A leaf blower's duct rises from the fan housing and turns 90° to the rear. I need the wall on the inside of that turn.

Datum: rear face and top edge of the fan's 4 mm back plate, x forward, z up. The wall starts on that edge. It ends at x −172 against a vertical plate whose opening has its lower edge at z 467.5. Two flat side walls stand 145 mm apart and will be cut to suit. The opposite wall keeps the air passage 155 mm deep. Air carries shredded wet leaves and grit along the upper, forward side. A hot silencer stands 12 mm behind the plate, up to z 52. Pressure is about 0.05 bar. We build 30 a year.

Wet leaves lodge where a duct turns sharply, so the curve matters most here. The wall rises straight for 325 mm, turns through a quarter circle of 140 mm inner radius, and runs 32 mm level to the end plate. With a passage 155 mm deep, the middle of the stream turns on a radius of 220 mm, 1.4 times that depth.

It is one strip of 2.5 mm S235, 145 mm wide, laser-cut and rolled. A single strip has no seam across the stream. The width fits between the side walls, so both long edges can be welded from outside and the leaf side stays smooth. The straight lower part keeps the full 12 mm from the silencer. At 30 a year a pressed elbow would not repay its tool.

CAD program (build123d, mm):

```python
"""Duct inner wall. Its origin is the middle of the bend, 140 mm behind the back plate's rear face and 325 mm above its top edge."""

import functools
import math
from build123d import *

FAN_REAR = 112
FAN_TOP = 478
HATCH_W = 560
HATCH = (100, 112)
DUCT_Y, DUCT_T, BEND_U, BEND_W, COLLAR_U = 75, 2.5, -28, 803, -60
CUT = Mode.SUBTRACT
piece = functools.cache


def sin(degrees):
    return math.sin(math.radians(degrees))


def tan(degrees):
    return math.tan(math.radians(degrees))


def outline(*points):
    """A face through corners (x, y), or (x, y, radius) where the corner is rounded."""
    at, turns = [Vector(p[0], p[1]) for p in points], []
    for k, p in enumerate(points):
        if len(p) > 2 and p[2]:
            a, b = (at[k - 1] - at[k]).normalized(), (at[(k + 1) % len(at)] - at[k]).normalized()
            half = a.get_angle(b) / 2
            turns.append([at[k] + a * p[2] / tan(half), at[k] + (a + b).normalized() * p[2] * (1 / sin(half) - 1), at[k] + b * p[2] / tan(half)])
        else:
            turns.append([at[k]])
    edges = []
    for here, ahead in zip(turns, turns[1:] + turns[:1]):
        if len(here) == 3:
            edges.append(Edge.make_three_point_arc(*here))
        if (ahead[0] - here[-1]).length > 1e-6:
            edges.append(Edge.make_line(here[-1], ahead[0]))
    return Face(Wire(edges))


def folded(t, *points):
    """The section of a sheet t thick that lies to the left of the points; a third number is a bend's inner radius, else 1.5 t."""
    at = [Vector(p[0], p[1]) for p in points]
    left = [Vector(a.Y - b.Y, b.X - a.X).normalized() for a, b in zip(at, at[1:])]
    near, far = [], []
    for k, p in enumerate(points):
        a, b = left[max(k - 1, 0)], left[min(k, len(left) - 1)]
        across, turn = at[k] + (a + b) * t / (1 + a.dot(b)), a.cross(b).Z
        r = p[2] if len(p) > 2 else 1.5 * t
        bent = abs(turn) > 1e-9
        near.append((at[k].X, at[k].Y, bent * (r + t * (turn > 0))))
        far.append((across.X, across.Y, bent * (r + t * (turn < 0))))
    return outline(*near, *far[::-1])


BEND_IN = FAN_REAR - BEND_U
DUCT_LOW = FAN_TOP - BEND_W
DUCT_END = COLLAR_U - BEND_U


@piece
def make_duct_wall(reach, hatch=False):
    with BuildPart() as wall:
        with BuildSketch(Plane.XZ):
            add(folded(DUCT_T, (reach, DUCT_LOW), (reach, reach, reach - DUCT_T), (DUCT_END, reach)))
        extrude(amount=DUCT_Y - DUCT_T, both=True)
        if hatch:
            with BuildSketch(Plane.YZ.offset(reach)):
                with Locations((0, HATCH_W - BEND_W)):
                    RectangleRounded(*HATCH, 12)
            extrude(amount=-DUCT_T, mode=CUT)
    return wall.part


result = make_duct_wall(BEND_IN + DUCT_T)
```
